- Purpose: guides a wheel carriage along a fixed upright rod of 16 mm, carries the adjustable seat of the spring around it, and stops the upward travel.
- Datum: the carriage's underside, on the rod's axis.
- Carriage: aluminium, 22 mm thick, with a 22 mm H7 bore.
- Bushes: wrapped, 18 mm outside and 15 long, for an H7 bore.
- Spring seat: M22 x 1 inside. It goes on from above. Its thread lies between 36 and 50.5 mm at the lowest setting, and must rise 20 mm. Below the thread it is bored 27 mm, and at the lowest setting this skirt stands on the carriage.
- Spring: 25 mm inside.
- Stop: a rubber ring, 16.4 by 24.4 mm, whose underside is at 112 mm with the wheel at rest. The carriage may rise 15 mm.
- Load: up to 530 N upward at the wheel, 57 mm beside a pair of rods that share it.
- 1,200 a year, used indoors.

An overhung wheel tilts its carriage, and 22 mm of aluminium is too short to resist that. A sleeve 97 mm long puts one bush at each end, 82 mm apart, so each carries 530 x 57 / (2 x 82) = 184 N. The same 97 mm puts its top 15 mm below the rubber ring, so the sleeve is also the bump stop.

It is turned from free-cutting steel, because it needs a thread over a thin wall. The bore is 18 mm right through. At the thread's root the upper bush's force acts 55 mm away and gives about 27 MPa.

The foot is 0.03 mm over 22 for a press fit, and a 26 mm collar stops it on the carriage. The M22 x 1 thread runs from 34 to 72 mm, which covers the seat's whole range. Above it the neck is 20.5 mm, so the seat slides down freely to the thread. Nickel, 8 µm thick, protects the steel. The foot's 22.03 mm is its size over the nickel.

A bore finished before plating would miss the bushes' H7 at the foot: nickel would close it by 0.016 mm and the press fit by about 0.01 mm more, and H7 allows 0.018 mm in all. So it is bored to 17.8 mm and plugged while the guide is plated, then reamed to 18 H7 right through once the guide sits in the carriage, before the bushes go in. Indoors the bore can stay bare.

The part in OpenSCAD (millimetres):

```openscad
// Spring guide. A sleeve that is pressed into the carriage up to its collar. It holds a bush at each end, and its top is the bump stop.

$fn = 96;

BOX_Z1 = 175;
BOX_T = 3;
TRAVEL = 15;
CARRIAGE_H = 22;
CARRIAGE_Z = 56;
BUSH_D = 18;
BUMP_T = 4;
GUIDE_D = 22;
GUIDE_THREAD = [34, 72];
GUIDE_NECK_D = 20.5;
GUIDE_COLLAR_D = 26;
GUIDE_COLLAR_T = 3;
SPRING_TOP = BOX_Z1 - BOX_T;
GUIDE_L = SPRING_TOP - BUMP_T - TRAVEL - CARRIAGE_Z;
PRESS = 0.03;

LEAD_IN = 0.5;
CLAMP_EDGE = 0.3;

module guide() {
    bore_r = BUSH_D / 2;  // bored to 17.8 and plugged for plating, then reamed to 18 H7 in the carriage
    press_r = (GUIDE_D + PRESS) / 2;
    collar_top = CARRIAGE_H + GUIDE_COLLAR_T;

    rotate_extrude()
        polygon([
            [bore_r + CLAMP_EDGE, 0],
            [press_r - LEAD_IN, 0],
            [press_r, LEAD_IN],
            [press_r, CARRIAGE_H],
            [GUIDE_COLLAR_D / 2, CARRIAGE_H],
            [GUIDE_COLLAR_D / 2, collar_top],
            [GUIDE_D / 2, collar_top],
            [GUIDE_D / 2, GUIDE_THREAD[1] - LEAD_IN],
            [GUIDE_D / 2 - LEAD_IN, GUIDE_THREAD[1]],
            [GUIDE_NECK_D / 2, GUIDE_THREAD[1]],
            [GUIDE_NECK_D / 2, GUIDE_L],
            [bore_r + CLAMP_EDGE, GUIDE_L],
            [bore_r, GUIDE_L - CLAMP_EDGE],
            [bore_r, CLAMP_EDGE]
        ]);
}

guide();
```
